Four board LEDs behind a module port must show at the front panel. In mm: x from the cage's front edge, y from the port's middle, z from the board.

The LEDs sit at x 65, y ±2.05 and ±6.15, tops at z 0.8. The panel at x 4.5 has 2.4 holes at the same y, z 13. Between them lies a heat sink with lengthwise grooves 2.5 wide at those y; things in them reach z 12.8. Its pins leave room for cross ties ahead of x 18.8, at y ±4.1 behind x 49.5 and at y 0 behind x 54.9.

A sheet eye of 1.1 bore stands at x 12.1, y 0, z 13.75. Two ears at y ±3.9 offer seats at z 8.25, x 62.3 to 63.7. A black housing, top z 6.15, has a channel for each LED, x 63.8 to 66.8; the outer ones have a ledge at y ±7.5, z 2.15, facing down.

With the panel off, it must lift out by hand. UL 94 V-0; 300,000 a year.

Clear V-0 polycarbonate, injection moulded in a polished tool, gives four guides in one piece, tied by short bars where the sink has no pins.

A leg stands 0.15 mm above each LED. A bend with an outer radius of 3.4 mm turns the light forward into a 2 mm square run, which has 0.25 mm on each side in its groove. In front the run drops 1.1 mm over 5.6 mm, an 11° slope, and ends in a round tip of 1.8 mm for the 2.4 mm hole.

A 1 mm peg goes into the eye and acts as a hinge, and the legs then swing down into the housing. Their rear faces taper by 0.45 mm to allow that swing. Two prongs rest on the ears.

The outer legs carry barbs that reach 0.3 mm under the ledges. They slope both ways, so a firm pull frees them. The legs have 0.6° of draft, and each guide is gated at the collar behind its leg, out of the light's way.

The model, in FreeCAD:

```python
"""Light pipe. x and y are the brief's; the board's face lies at z = 2.05."""

from math import radians, sqrt, tan

import FreeCAD as App
import Part
from FreeCAD import Vector

PLAY = 0.1
BOARD = 2.05
REAR_FOOT = 4.2
GROOVE_Y = (2.05, 6.15)
PIPE, PIPE_Z, PIPE_Y = 2, 16.2, GROOVE_Y
TIP_D, TIP_Z, TIP_X, RAMP_X = 1.8, 15.1, 2.1, (6.8, 12.4)
BAR_L, BARS = 1.6, ((0, 13.2), (4.1, 13.2), (4.1, 50.7), (0, 56.1))  # middles: y, x
TURN_X, HUMP, TURN_R = 62.2, (1.2, 0.4), 3.4
LEG_X, LEG_FOOT, COLLAR_X = (63.8, 66.9), 3, 68.3
LEG_TAPER = 0.45  # lets the legs swing down into the housing about the peg
TIE_X, TIE_Y, TIE_Z, TIE_H, PRONG_X = 65.4, sum(PIPE_Y) / 2, 10.3, 1.2, 62.4
PEG_D, PEG_Z, PEG_X = 1, 15.8, 10.9
BARB_Y = 7.8
BARB_Z = REAR_FOOT - 0.35
BARB_H = 0.5
DRAFT = 0.6
HOUSING_Z = (BOARD + PLAY, 8.2)


def lean(height):
    """What a moulded wall of this height gives for its draft."""
    return height * tan(radians(DRAFT))


def bend(start, end, radius):
    """An arc in the xz plane that bulges to the left of the way from start to end."""
    chord = end - start
    sag = radius - sqrt(radius**2 - (chord.Length / 2) ** 2)
    middle = (start + end) * 0.5 + Vector(-chord.z, 0, chord.x).normalize() * sag
    return Part.Arc(start, middle, end).toShape()


def guide_side():
    """A light guide's outline (x, z) from the ramp's top round the bend to the foot of its leg."""
    (x0, x1), low, high = LEG_X, PIPE_Z - PIPE / 2, PIPE_Z + PIPE / 2
    knee, crown = low - (x0 - TURN_X), high + HUMP[1]
    run = [
        (x1 - TURN_R, crown),
        (TURN_X + HUMP[0] - 0.4, crown),
        (TURN_X - 0.4, high),
        (RAMP_X[1], high),
        (RAMP_X[1], low),
        (TURN_X, low),
    ]
    leg = [
        (x0, knee),
        (x0 + lean(knee - LEG_FOOT), LEG_FOOT),
        (x1 - LEG_TAPER, LEG_FOOT),
        (x1, HOUSING_Z[1]),
        (COLLAR_X, HOUSING_Z[1]),
        (COLLAR_X, TIE_Z),
        (x1, TIE_Z),
        (x1 - lean(crown - TURN_R - TIE_Z), crown - TURN_R),
    ]
    run = [Vector(x, -PIPE, z) for x, z in run]
    leg = [Vector(x, -PIPE, z) for x, z in leg]
    edges = Part.makePolygon(run).Edges
    edges.append(bend(run[-1], leg[0], x0 - TURN_X))
    edges += Part.makePolygon(leg).Edges
    edges.append(bend(run[0], leg[-1], TURN_R))
    return Part.Face(Part.Wire(edges))


def guide(y, barbed):
    """One light guide: round tip, ramp, square run, bend and leg."""
    low, high = PIPE_Z - PIPE / 2, PIPE_Z + PIPE / 2
    widest = PIPE / 2 + lean(low - TIE_Z)
    flank = [(PIPE / 2, high + HUMP[1]), (PIPE / 2, low), (widest, TIE_Z), (widest - lean(TIE_Z - LEG_FOOT), LEG_FOOT)]
    root, point = PIPE / 2 + lean(low - BARB_Z - BARB_H), BARB_Y - y
    barb = [*flank[:2], (root, BARB_Z + BARB_H), (point, BARB_Z), (point, BARB_Z - 0.2), (root, LEG_FOOT)]
    section = [(-u, z) for u, z in flank] + (barb if barbed else flank)[::-1]
    outline = Part.makePolygon([Vector(0, u, z) for u, z in section + section[:1]])
    run = (
        guide_side()
        .extrude(Vector(0, 2 * PIPE, 0))
        .common(Part.Face(outline).extrude(Vector(COLLAR_X, 0, 0)))
    )
    # the circle starts at 45 degrees, in line with a corner of the square
    circle = Part.Wire(Part.makeCircle(TIP_D / 2))
    circle.Placement = App.Placement(
        Vector(RAMP_X[0], 0, TIP_Z),
        App.Rotation(Vector(0, 1, 1), Vector(0, -1, 1), Vector(1, 0, 0), "ZXY"),
    )
    corners = [(-1, -1), (1, -1), (1, 1), (-1, 1), (-1, -1)]
    square = Part.makePolygon([Vector(RAMP_X[1], u * PIPE / 2, PIPE_Z + v * PIPE / 2) for u, v in corners])
    ramp = Part.makeLoft([circle, square], True, True)
    tip = Part.Face(circle).extrude(Vector(TIP_X - RAMP_X[0], 0, 0))
    return run.fuse(ramp).fuse(tip).removeSplitter().translated(Vector(0, y, 0))


inner, outer = PIPE_Y
tie = Part.makeBox(BAR_L, outer - inner, TIE_H, Vector(TIE_X - BAR_L / 2, inner, TIE_Z))
prong = Part.makeBox(TIE_X - PRONG_X, TIE_H, TIE_H, Vector(PRONG_X, TIE_Y - TIE_H / 2, TIE_Z))
bars = [
    Part.makeBox(
        BAR_L, outer - inner, PIPE, Vector(x - BAR_L / 2, y - (outer - inner) / 2, PIPE_Z - PIPE / 2)
    )
    for y, x in BARS
]
peg = Part.makeCylinder(PEG_D / 2, RAMP_X[1] - PEG_X, Vector(PEG_X, 0, PEG_Z), Vector(1, 0, 0))

half = guide(inner, False).multiFuse([guide(outer, True), tie, prong, *bars]).removeSplitter()
result = half.fuse(half.mirror(Vector(0, 0, 0), Vector(0, 1, 0))).fuse(peg).removeSplitter()
Part.show(result)
```
